An oil tank shows its level in an outside tube held by two elbows, and each elbow needs a tight, firm connection through the tank's wall. The wall is 1.5 mm steel, curved to a 200 mm outside radius. The elbow has a G1/4 male thread 7 mm long and a 16 mm hexagon that seats 7 mm out from the wall. A sheet guard ends 20 mm from the connection's centre, above or below it. Oil at 80 °C, 0.5 bar inside and full vacuum occur. Two per tank make 6,000 a year.

A 1.5 mm wall holds barely one turn of G1/4, whose pitch is 1.34 mm, so the thread needs its own metal. I turn a small boss from S235, which welds to the tank.

A 20 mm pilot, 5 mm long, enters a hole in the wall and centres the boss. A 24 mm shoulder stops it at the right depth, so the elbow's seat comes 7 mm out without a gauge. The wall falls away only 0.4 mm under the shoulder's edge, which the weld fills. The head's radius of 12 mm leaves 8 mm to the guard for the weld.

The G1/4 thread runs right through the 12 mm length. That is more than the elbow's 7 mm, and a through hole is simple to tap and lets oil pass. The pilot keeps 3.4 mm of metal outside the thread. The outer edge has a 0.5 mm chamfer, and the thread is masked from the powder coat.

The model, in CadQuery:

```python
"""Sight boss. z points out of the tank from the elbow's seat at z = 0; the wall's outside is at z = -7."""

import cadquery as cq

G1_4 = (13.157, 1.337, 11.8)
TANK_R = 200
BOSS_STEP = 4
SIGHT_R = 207
SIGHT_BOSS_D = 24
SIGHT_BOSS_L = 12


def weld_boss(d, length, proud):
    """Its pilot enters the tank's hole, and its shoulder sits on the wall."""
    pilot = (d - BOSS_STEP) / 2
    return (
        cq.Workplane("XY")
        .circle(d / 2)
        .extrude(-proud)
        .faces(">Z")
        .edges()
        .chamfer(0.5)
        .faces("<Z")
        .workplane()
        .circle(pilot)
        .extrude(length - proud)
    )


d = SIGHT_BOSS_D
length = SIGHT_BOSS_L
proud = SIGHT_R - TANK_R
thread = G1_4

boss = weld_boss(d, length, proud).faces(">Z").workplane().hole(thread[0])

result = boss
```
